This is the body of a finger joint in a robotic hand, 6,500 a year, greased inside and used indoors. Measured from the middle of the joint's cross shaft, it holds a 4 × 8 × 2 mm bearing on one side, outward from 3.35 mm, with a 7.3 mm ring magnet inside it; on the other side an 11.0 mm bevel gear reaches from 1.6 to 4.4 mm, and a round bearing cap, 11.8 mm in diameter, closes that side from 4.8 mm outward. Square to the shaft comes a drive, 10.5 mm in diameter and 11.1 mm long, that starts 7.6 mm from the shaft's axis, with a pinion before it in a 4 × 8 × 2 mm bearing and a 2 mm bush; a board of 8.3 × 20.5 × 0.8 mm reads the magnets of shaft and motor from behind, the next link's cheeks turn past 14.8 mm apart, some housings sit in a fingertip that narrows beyond 9 mm, and the joint carries 0.45 N m at overload. Outside the first bearing come a washer, 8.5 mm in diameter and 0.1 mm thick, and a flexible circuit 1.2 mm wide, which is coiled round the shaft and leads to the board. A spring ring round the drive is the overload clutch; its tab, 0.7 mm wide, reaches 5.75 mm from the drive's axis toward the front, and the housing must keep it from turning. The motor's three posts, 17.75 mm from the shaft's axis, are soldered into the board.

Two axes cross in this block, so everything is bored from three openings: both sides and the tail. It is milled from 6061-T6, which lets the magnets' fields through to the board.

A width of 13.2 mm leaves 0.8 mm to each cheek, and 1.3 mm of wall beside the 10.53 mm drive bore. Between gear room and magnet stands a web 2.95 mm thick, which also holds the pinion's bush. Bearing seats are 8.02 mm, for bonding, because a press would take the clearance out of such thin rings.

The board lies in a recess in the back, with pockets under it for the parts that face inward. Four M1.6 threads in the sides sit 5.1 mm behind the axis, where the round bore leaves metal. The nose is rounded so that the links can fold, and from 9 mm on the front corners have a 4.5 mm radius to pass into a fingertip.

The part in CadQuery (millimetres):

```python
"""Small housing."""

import cadquery as cq

M16 = 1.6
M16_CORE = 1.25

# A module's origin lies on the cross shaft, which runs along x; the motor lies along z and the driver board toward +y.
MR84 = (4, 8, 2)
front = 7
back = 7.3
nose = 6.5  # head, beyond the shaft
front_r = 5.3
back_r = 6.5
face = 7.6  # shoulder for the reducer
cap = (11.8, 4.8)  # diameter of the bearing cap's seat, and x of its shoulder
room = (11.3, 1.4)  # diameter of the gear room, and x of its floor
passage = (6.1, 3.65)  # diameter of the pinion's room, and z of its floor
bush = (1.5, 2)  # for the pinion's nose: bore and outside
bearing = MR84  # bore, outside, width
magnet = 7.3
magnet_h = 1.5
holes = (9.6, 17.2)  # z of the tapped holes in both sides

MODULE_HALF, EDGE_R, EDGE_FADE = 6.6, 1, 0.5  # the front edges are rounded; the radius runs out toward the nose
BOND_PLAY = 0.02  # these thin rings would lose their clearance in a press fit, so they are bonded
WEB_X, MAGNET_X, RUNNING_GAP = -1.55, -1.7, 0.15  # toward -x the web ends at the first, and the magnet begins at the second
COIL_STEP = 0.6
SHIELD_GAP = 0.1
SHAFT_STEP = 0.4
DRIVE_D, DRIVE_LENGTH, DRIVE_PLAY = 10.5, 11.1, 0.03
CLUTCH_Z = (3.2, 5.1)
KEYWAY_D = 1
KEYWAY_Y = -5.5
SIDE_HOLE_Y = 5.1
SIDE_TAP = 2.5
SIDE_DRILL = 3.1
DRIVER_Y, DRIVER_WIDTH, DRIVER_LENGTH, DRIVER_T, DRIVER_NOTCH, DRIVER_PLAY = 6.2, 8.3, 20.5, 0.8, (1.35, 4.8), 0.05  # the notch passes the gear of a larger housing, which takes the same board
HEAD_WINDOW, TAIL_WINDOW = (-3, 1, 0.4, 8.9, 5.15), (-3, 3, 14.4, 23, 4)  # room for the parts that face inward: x, y on the board, and the floor
NOTCH_X = -5.55
NOTCH_WIDTH = 1.5
WAIST_Z, WAIST_R = 9, 4.5  # the small housing is rounded here, to pass into a fingertip

tail = face + DRIVE_LENGTH
middle = bearing[0] + SHAFT_STEP  # diameter of the shaft between magnet and collar
far_bearing = MAGNET_X - magnet_h - RUNNING_GAP  # x of the shoulder for the bearing behind the magnet
# Diameter of the room for the flexible circuit's coil, and x of its floor, on which the far bearing's shield lies.
coil_room = (bearing[1] + COIL_STEP, far_bearing - bearing[2] - SHIELD_GAP)
start = tail - DRIVER_LENGTH
# z of both edges of the way from the coil to the driver board
notch_end = coil_room[0] / 2 + 0.2
notch_start = notch_end - NOTCH_WIDTH


def box(x0, x1, y0, y1, z0, z1):
    return cq.Workplane("XY", origin=(x0, y0, z0)).box(x1 - x0, y1 - y0, z1 - z0, centered=False)


def drill(plane, start, end, diameter, *spots):
    """Cylinders square to a plane, from one level to another."""
    return cq.Workplane(plane).workplane(offset=start).pushPoints(spots).circle(diameter / 2).extrude(end - start)


# The outline whose edges are rounded: it is the block's in front, and draws away from it round the nose.
body = (
    box(-MODULE_HALF, MODULE_HALF, -front, back + 3, -nose - EDGE_FADE, tail + 3)
    .edges("|X and <Y and <Z").fillet(front_r + EDGE_FADE)
    .faces("<X or >X").edges().fillet(EDGE_R)
)
block = (
    box(-MODULE_HALF - 1, MODULE_HALF + 1, -front, back, -nose, tail)
    .edges("|X and <Y and <Z").fillet(front_r)
    .edges(cq.selectors.NearestToPointSelector((0, back, -nose))).fillet(back_r)
)
body = body.intersect(block)

shaft = (0, 0)
for diameter, floor in (cap, room, (middle + 0.2, WEB_X)):
    body = body.cut(drill("YZ", MODULE_HALF, floor, diameter, shaft))
for diameter, floor in ((magnet + 2 * RUNNING_GAP, WEB_X), (bearing[1] + BOND_PLAY, far_bearing), coil_room):
    body = body.cut(drill("YZ", -MODULE_HALF, floor, diameter, shaft))
body = body.cut(box(-MODULE_HALF, NOTCH_X, 0, back + 1, notch_start, notch_end))

for diameter, floor in ((DRIVE_D + DRIVE_PLAY, face), (MR84[1] + BOND_PLAY, face - MR84[2]), passage, (bush[1], 0)):
    body = body.cut(drill("XY", tail, floor, diameter, (0, 0)))
body = body.cut(drill("XY", tail, face + CLUTCH_Z[0] - 0.3, KEYWAY_D, (0, KEYWAY_Y)))

half, (x, y), end = DRIVER_WIDTH / 2 + DRIVER_PLAY, DRIVER_NOTCH, start + DRIVER_LENGTH + 2
driver = (
    cq.Workplane("XZ", origin=(0, DRIVER_Y, 0))
    .polyline([
        (-half, start - DRIVER_PLAY),
        (x + DRIVER_PLAY, start - DRIVER_PLAY),
        (x + DRIVER_PLAY, start + y - DRIVER_PLAY),
        (half, start + y - DRIVER_PLAY),
        (half, end),
        (-half, end),
    ])
    .close()
    .extrude(DRIVER_Y - back)
    .edges("|Y").fillet(1)
)
body = body.cut(driver)
for x0, x1, y0, y1, floor in (HEAD_WINDOW, TAIL_WINDOW):
    body = body.cut(box(x0, x1, floor, back, start + y0, start + y1).edges("|Y").fillet(1))
body = body.cut(box(-MODULE_HALF, 0, DRIVER_Y + DRIVER_T, back, notch_start, notch_end))

side_holes = [(SIDE_HOLE_Y, z) for z in holes]
for side in (-1, 1):
    for diameter, depth in ((M16, SIDE_TAP), (M16_CORE, SIDE_DRILL)):
        body = body.cut(drill("YZ", side * MODULE_HALF, side * (MODULE_HALF - depth), diameter, *side_holes))

waist = box(-MODULE_HALF, MODULE_HALF, -front, 12, WAIST_Z, tail).edges("|Z and <Y").fillet(WAIST_R)
body = body.cut(box(-10, 10, -10, 0, WAIST_Z, tail).cut(waist))

result = body
```
